The two forged steel halves of a hoist's yoke trap the head of a 6.3 t hook and must be joined for good at three places, which makes 18,000 of these fasteners a year. At each place a 9.2 mm hole runs through 20 mm of steel, 10 mm in each half, with a flat 22 mm across around it on both outer faces. The fastener keeps the halves from spreading and carries little of the hook's pull; it is closed from the rear with the hook already inside, then painted with the yoke for outdoor use.

Nobody should be able to undo this joint, so it is a solid rivet with a head formed at each end. Its tail has to be upset at assembly, which calls for a soft steel: C10C, cold-headed from wire.

The 9 mm shank slides into the 9.2 mm hole and swells to fill it when set. The head is 14 mm across, which leaves a 2.5 mm ledge all round the shank and stays well inside the 22 mm flat. It is a tall pan, 6.5 mm high, with a 1 mm straight skirt and a rounded edge to its flat top. It takes about 13 mm of wire, or 1.4 diameters, short enough to head in one blow without buckling. The set head repeats the first, so both halves are held alike.

The part in CadQuery (millimetres):

```python
"""Rivet. As set, with a head at each end; given the length of its tail, as it is before setting."""

import cadquery as cq

land_h = 10
rivet_d = 9
rivet_head_d, rivet_head_h, rivet_flat_d, rivet_skirt_h, rivet_edge_r = 14, 6.5, 9, 1, 2


def rivet_section():
    """A quarter of the set rivet's section: half the shank and one head."""
    top, rim = land_h + rivet_head_h, rivet_head_d / 2
    body = (
        cq.Workplane("XY")
        .moveTo(0, 0)
        .lineTo(rivet_d / 2, 0)
        .lineTo(rivet_d / 2, land_h)
        .lineTo(rim, land_h)
        .lineTo(rim, land_h + rivet_skirt_h)
        .tangentArcPoint((rivet_flat_d / 2, top), relative=False)
        .lineTo(0, top)
        .close()
    )
    return (
        cq.Sketch()
        .face(body.val())
        .vertices(cq.selectors.NearestToPointSelector((rivet_flat_d / 2, top, 0)))
        .fillet(rivet_edge_r)
        .reset()
    )


tail = None

rivet = cq.Workplane("XZ").placeSketch(rivet_section()).revolve(360, (0, 0, 0), (0, 1, 0))
if tail:
    rivet = rivet.union(cq.Workplane("XY").circle(rivet_d / 2).extrude(-tail))
else:
    rivet = rivet.mirror("XY", union=True)  # the set head repeats the first

result = rivet
```
